Under the hinged roof of a cat house, a crosspiece stiffens the 12 mm deck and holds the pivot of the steel stay that keeps the roof open; pushing the open roof loads that pivot sideways with about 110 N. Measured from the rear wall's inner face, the stay is 3 mm thick and swings in a plane 8 mm away, on a 4 mm long spacer between two 0.8 mm washers, with its axis 9 mm below the deck; the deck has screw holes at 46, 221 and 396 mm, and the closed roof leaves 464 mm between the walls. It stays dry but sees damp air, and 2,000 are made a year.

The pivot screw has to point along the piece, so it sits in end grain and is pushed sideways, which is how softwood splits. I therefore use ash, sawn to 18 x 18 mm and painted. The axis then falls in the middle of the end, 9 mm from every face.

The end hole is 3.2 mm wide and about 27 mm deep, for a 4.2 x 32 screw that first passes 5.6 mm of washers and spacer. The end stands about 11 mm from the rear wall, which puts the middle of the spacer in the stay's plane.

At 420 mm long, the piece crosses most of the room and still leaves 33 mm at the far wall as the roof swings shut. Three 2 mm pilot holes in the top, 175 mm apart, take 3 x 25 screws through the deck, with 13 mm of each in the ash.

The part in FreeCAD (millimetres):

```python
"""Stay batten, centred on the origin. The rear wall's inner face is at x = 220.8, and the deck's underside at z = 9."""

import FreeCAD as App
import Part
from FreeCAD import Vector

deck_t = 12
roof_batten = 18
roof_batten_l = 420
batten_screw_pitch = 175
pivot_washer, pivot_spacer = (4.3, 9, 0.8), (4.3, 6, 4)
trim_screw = (3, 25)
pivot_screw = (4.2, 32)  # pan head
pilot_d = {3: 2, 3.5: 2.5, 4.2: 3.2}


def three(pitch):
    return (-pitch, 0, pitch)


def pilot(screw, passes):
    """Pilot hole diameter and depth for a screw that first passes through so much of other pieces; ten diameters deep at most."""
    d = pilot_d[screw[0]]
    return d, min(screw[1] - passes + 0.5, 10 * d)


def make_roof_batten():
    batten = Part.makeBox(
        roof_batten_l,
        roof_batten,
        roof_batten,
        Vector(-roof_batten_l / 2, -roof_batten / 2, -roof_batten / 2),
    )
    d, depth = pilot(trim_screw, deck_t)
    holes = [
        Part.makeCylinder(d / 2, depth, Vector(x, 0, roof_batten / 2), Vector(0, 0, -1))
        for x in three(batten_screw_pitch)
    ]
    return batten.cut(holes)


d, depth = pilot(pivot_screw, pivot_spacer[2] + 2 * pivot_washer[2])
result = make_roof_batten().cut(
    Part.makeCylinder(d / 2, depth, Vector(roof_batten_l / 2, 0, 0), Vector(-1, 0, 0))
)
Part.show(result)
```
